- Holds a small pocket latch open or shut by pressing on its two-flat heel.
- Datum: the fixing rivet's axis on its seat; x runs toward the latch, z off the seat. Sizes in mm.
- Seat: flat, from x = -6.5 to 18, on the inside of a tool's handle about 12 deep.
- Rivet: 2.5 diameter, with a 4.4 head.
- Latch pin: at x = 39.1, z = 7.4, lying across the spring. The heel's flats are 3 from its centre, and the corner between them 3.43.
- From x = 29 on, the spring works in a slot 3 wide with its floor at z = 2.6.
- Force on the heel: about 40 N as the corner passes. Swung too far, the latch presses the tip to the slot's floor.
- Wet, dirty surroundings, and a latch worked many times a day.
- 10,000 a year.

A flat strip suits this narrow space, and strip sold hardened and tempered needs no heat treatment afterwards. I blank and pierce it from 1.2 mm spring steel and bend it with a 12 mm inner radius, which is gentle on hard strip. Bare, this steel would rust in the wet, and cracks start from rust pits, so the bent leaf is blackened and oiled; the oil has to be renewed in use.

The root lies flat on the seat. At x = 16 the leaf rises at 18°, then runs level under the heel, 3 mm from the pin's centre. Its underside sits 0.6 mm above the slot's floor, and the heel's corner needs 0.43 mm of that. The knee is formed 4° further than it sits when fitted, which gives the preload.

The width tapers from 6.5 mm at the knee to 2.6 mm at x = 29.8, so the stress stays even: 40 N x 23.1 mm / 1.56 mm³ = 590 MPa at the knee, and 40 x 9.3 / 0.62 = 600 MPa where the taper ends. The 2.6 mm tip has 0.2 mm of room on each side in the slot.

The model, in CadQuery:

```python
"""Leaf spring."""

from math import radians, tan
import cadquery as cq

LEAN = 2.4
INNER = cq.Location((8.2, -44.5, 0), (0, 0, 1), LEAN)  # the handle's inner face
PIN_AT = (5.3, -144.8, 0)
CAM = 3
RIVET_AT = 61
RIVET_HOLE = 2.6
LEAF_T, LEAF_TAIL, LEAF_KNEE, LEAF_BEND, LEAF_R = 1.2, 6, 16, 18, 12
LEAF_W, LEAF_TIP_W, LEAF_TIP_L, LEAF_CORNER = 6.5, 2.6, 11, 2
SEAT_DEPTH = 0.3
LEAF_PLACE = INNER * cq.Location(cq.Plane((SEAT_DEPTH, -RIVET_AT, 0), xDir=(0, -1, 0), normal=(-1, 0, 0)))
PIN_ON_LEAF = (LEAF_PLACE.inverse * cq.Location(PIN_AT)).toTuple()[0]
LEAF_TIP, LEAF_RISE = PIN_ON_LEAF[0] + 1.7, PIN_ON_LEAF[2] - CAM - LEAF_T
LEAF_SIDE = [(-LEAF_TAIL, -LEAF_W / 2), (LEAF_KNEE, -LEAF_W / 2), (LEAF_TIP - LEAF_TIP_L, -LEAF_TIP_W / 2), (LEAF_TIP, -LEAF_TIP_W / 2)]

run = LEAF_RISE / tan(radians(LEAF_BEND))
miter = LEAF_T / 2 * tan(radians(LEAF_BEND / 2))

# corners of the bent strip, below and above
knee_low, knee_high = (LEAF_KNEE + miter, 0), (LEAF_KNEE - miter, LEAF_T)
bend_low, bend_high = (LEAF_KNEE + run + miter, LEAF_RISE), (LEAF_KNEE + run - miter, LEAF_RISE + LEAF_T)


def near(point):
    return cq.selectors.NearestToPointSelector((point[0], 0, point[1]))


leaf = (
    cq.Workplane("XZ")
    .polyline([
        (-LEAF_TAIL, 0), knee_low, bend_low, (LEAF_TIP, LEAF_RISE),
        (LEAF_TIP, LEAF_RISE + LEAF_T), bend_high, knee_high, (-LEAF_TAIL, LEAF_T),
    ])
    .close()
    .extrude(LEAF_W, both=True)
    .edges("|Y").edges(near(knee_high) + near(bend_low)).fillet(LEAF_R)
    .edges("|Y").edges(near(knee_low) + near(bend_high)).fillet(LEAF_R + LEAF_T)
)

plan = (
    cq.Workplane("XY")
    .polyline(LEAF_SIDE + [(x, -y) for x, y in LEAF_SIDE[::-1]])
    .close()
    .moveTo(0, 0)
    .circle(RIVET_HOLE / 2)
    .extrude(2 * LEAF_RISE)
    .edges("|Z").edges("<X").fillet(LEAF_CORNER)
)

result = leaf.intersect(plan)
```
